Please design the dam that keeps liquid epoxy out of four spring contacts while a plug is potted. The datum is the floor of the plug's rear cup, and depth runs toward its mouth.

The cup is 9.27 mm across at the floor and 9.33 mm at 3 mm depth. Each contact's solder barrel starts 1 mm from the floor and is 4.5 mm long. It is an oblong of 2.6 x 1.8 mm with round ends, its long side across the radius. The four centres lie 2.6 mm from the axis, 90° apart. At least 2 mm of each barrel must remain free for the resin to grip.

The dam goes over the wires first, then slides along the barrels, and is pushed home with the contacts in it. It must hold them the right way round until the resin sets. Only the weight of about 14 mm of resin bears on it. Make 20,000 a year.

The seal has to stretch over the contacts and still close tightly round them, so it is a moulded silicone disc.

Its 9.8 mm diameter is about 0.5 mm larger than the cup, which presses its rim against the wall. The front edge is chamfered to 9.0 mm, smaller than the bore, so that it starts without catching.

Four oblong holes follow the barrels but are 0.1 mm smaller across. Because they are not round, a contact cannot turn in them.

The disc is 3 mm thick when loose. Silicone keeps its volume when squeezed, so in the cup, with the barrels in its holes, it thickens to about 3.4 mm. The barrels start 1 mm from the floor, so it grips about 2.4 mm of each and leaves about 2.1 mm for the resin, just over the 2 mm needed. A disc moulded 0.1 mm too thick would leave too little, so the drawing must give its thickness as 3 +0/-0.3 mm. The rear face is flat, and the mould parts there, keeping flash off the sealing rim and out of the holes.

The model, in FreeCAD:

```python
"""Socket seal: z = 0 at the cup's floor, and depth runs toward -Z."""

import FreeCAD as App
import Part
from FreeCAD import Vector

CONTACTS = 4
CONTACT_R = 3
SEAL_D, SEAL_T, SEAL_GRIP = 9.8, 3, 0.1  # silicone disc round the sockets' barrels: the resin stands on it
STRIP = 0.3
WEB_W = 0.8
WEB_Y = -1
BARREL_R = 0.6
BARREL_Y = WEB_Y + BARREL_R


def turned(corners):
    """Revolves an outline of (diameter, z) about Z."""
    points = [Vector(d / 2, 0, z) for d, z in corners]
    outline = Part.makePolygon(points + points[:1])
    return Part.Face(outline).revolve(Vector(0, 0, 0), Vector(0, 0, 1), 360)


def barrels(length, less=0):
    """The outsides of the sockets' soldered barrels, from z = 0 back."""
    width = 2 * (BARREL_R + STRIP) - less
    x = CONTACT_R + BARREL_Y
    r = width / 2
    y = WEB_W / 2
    a, b = Vector(x + r, -y, 0), Vector(x + r, y, 0)
    c, d = Vector(x - r, y, 0), Vector(x - r, -y, 0)
    slot = Part.Wire([
        Part.LineSegment(a, b).toShape(),
        Part.Arc(b, Vector(x, y + r, 0), c).toShape(),
        Part.LineSegment(c, d).toShape(),
        Part.Arc(d, Vector(x, -y - r, 0), a).toShape(),
    ])
    barrel = Part.Face(slot).extrude(Vector(0, 0, -length))
    return Part.makeCompound([
        barrel.rotated(Vector(0, 0, 0), Vector(0, 0, 1), i * 360 / CONTACTS)
        for i in range(CONTACTS)
    ])


seal = turned([(0, 0), (SEAL_D - 0.8, 0), (SEAL_D, -0.6), (SEAL_D, -SEAL_T), (0, -SEAL_T)])
seal = seal.cut(barrels(SEAL_T, SEAL_GRIP))

result = seal
Part.show(result)
```
